Each 26-inch medical screen needs a coloured frame round its front: bright yellow, glossy, and the first part of the screen to hit a door post. We make 400 screens a year.

All depths run from the front face, and all sizes are centred on the screen. Inside sits the display module, 582 x 372 mm with 2 mm corners. A bezel sheet, 600 x 388 x 2.5 mm with 15 mm corners, is bonded flush into the front. A steady metal plate lies 29 mm deep, with 3.2 mm holes at (±297, ±100) and (±150, ±191); the frame is held from there. The rear shell, 608 x 396 mm outside with a 3 mm wall, ends 22.8 mm deep against a sealing strip 0.8 mm thick when pressed. Water running down the joint mustn't get in. The surface is wiped with disinfectant.

A mould for a frame over 600 mm long is out of the question at 400 a year, so it is milled from gloss yellow ABS plate. The cutter leaves the flanks and the rounded edge matt, so these are polished afterwards. The colour goes right through, so a scratch bares no other colour, but ABS can turn pale where it is scratched or knocked.

The frame is 610 x 398 mm, 1 mm proud of the rear shell all round, so the frame takes the knocks. Its front edge is rounded to 3 mm. The opening is 585 x 375 mm, 1.5 mm clear of the module's sides, with 6.5 mm corners for the cutter. At the module's corners only 0.26 mm is left, so the frame is centred on the module before its screws are tightened.

In front, a recess 2.5 mm deep gives the bezel a ledge over 6 mm wide for adhesive. At the back, a shoulder 22 mm deep carries the sealing strip. Inside it a lip runs on to the plate at 29 mm; the shell laps over this lip, so water has to turn a corner. Eight 2.3 mm holes, 13 mm deep, take tapping screws through the plate.

CAD program (build123d, mm):

```python
"""Display rim."""

from functools import cache
from math import acos, sin, tan
from build123d import *

COVER_WALL = 3
DISPLAY = (610, 398)
PANEL = (582, 372)
RIM = 5
RIM_DEPTH = 22
BACK_INSET = 1
BEZEL = 2.5
PANEL_GAP = 1.5
RIM_SCREWS = [(s * (DISPLAY[0] / 2 - 8), z) for s in (-1, 1) for z in (-100, 100)] + [(y, s * (DISPLAY[1] / 2 - 8)) for s in (-1, 1) for y in (-150, 150)]
PLATE_X = -29
CUT = Mode.SUBTRACT
X, Y, Z = Vector(1, 0, 0), Vector(0, 1, 0), Vector(0, 0, 1)


def corner_edges(corners, closed=True):
    """Lines through corners (u, v) or (u, v, radius), with those corners rounded."""
    points, runs = [Vector(*c[:2]) for c in corners], []
    for k, (corner, p) in enumerate(zip(corners, points)):
        radius = corner[2] if len(corner) > 2 else 0
        if radius:
            a, b = (points[k - 1] - p).normalized(), (points[(k + 1) % len(points)] - p).normalized()
            half = acos(a.dot(b)) / 2
            runs.append((p + a * (radius / tan(half)), p + (a + b).normalized() * (radius / sin(half) - radius), p + b * (radius / tan(half))))
        else:
            runs.append((p,))
    edges = []
    for k, run in enumerate(runs):
        edges += [Edge.make_three_point_arc(*run)] if len(run) > 1 else []
        ahead = runs[(k + 1) % len(runs)][0]
        if (closed or k + 1 < len(runs)) and (ahead - run[-1]).length > 1e-5:
            edges.append(Edge.make_line(run[-1], ahead))
    return edges


def outline(*corners):
    turn = sum(a[0] * b[1] - b[0] * a[1] for a, b in zip(corners, corners[1:] + corners[:1]))
    return Face(Wire(corner_edges(corners if turn > 0 else corners[::-1])))


def rounded(u0, u1, v0, v1, radius=0):
    return outline((u0, v0, radius), (u1, v0, radius), (u1, v1, radius), (u0, v1, radius))


def centred(width, height, radius=0, u=0, v=0):
    return rounded(u - width / 2, u + width / 2, v - height / 2, v + height / 2, radius)


def across(axis, at):
    return {"x": Plane.YZ.offset(at), "y": Plane.XZ.offset(-at), "z": Plane.XY.offset(at)}[axis]


def pad(sketch, axis, start, end, mode=Mode.ADD, taper=0):
    way = {"x": X, "y": Y, "z": Z}[axis] * (1 if end > start else -1)
    face = across(axis, start) * sketch
    extrude(face if face.normal_at().dot(way) > 0 else -face, amount=abs(end - start), dir=way, taper=taper, mode=mode)


def rods(d, axis, start, end, *places, mode=Mode.ADD):
    way = {"x": X, "y": Y, "z": Z}[axis] * (1 if end > start else -1)
    add([Solid.make_cylinder(d / 2, abs(end - start), Plane(across(axis, start).from_local_coords(p), z_dir=way)) for p in places or [(0, 0)]], mode=mode)


def holes(d, axis, start, end, *places):
    rods(d, axis, start, end, *places, mode=CUT)


def rim_of(builder, axis, last=True):
    """The outer edges of the piece's last or first face along an axis."""
    return builder.faces().filter_by(GeomType.PLANE).sort_by(axis)[-1 if last else 0].outer_wire().edges()


def housing_outline(inset):
    return centred(DISPLAY[0] - 2 * inset, DISPLAY[1] - 2 * inset, 20 - inset)


@cache
def make_display_rim():
    """The front frame: the bezel is bonded into its face, its lip is screwed to the display plate, and the back laps over that lip."""
    with BuildPart() as rim:
        pad(housing_outline(0), "x", -RIM_DEPTH, 0)
        fillet(rim_of(rim, Axis.X), 3)
        pad(housing_outline(BACK_INSET + COVER_WALL + 0.6), "x", PLATE_X, -RIM_DEPTH)
        pad(housing_outline(RIM - 0.2), "x", -BEZEL, 0, CUT)
        pad(centred(PANEL[0] + 2 * PANEL_GAP, PANEL[1] + 2 * PANEL_GAP, 6.5), "x", PLATE_X, 0, CUT)
        holes(2.3, "x", PLATE_X, PLATE_X + 13, *RIM_SCREWS)
    return rim.part


result = make_display_rim()
```
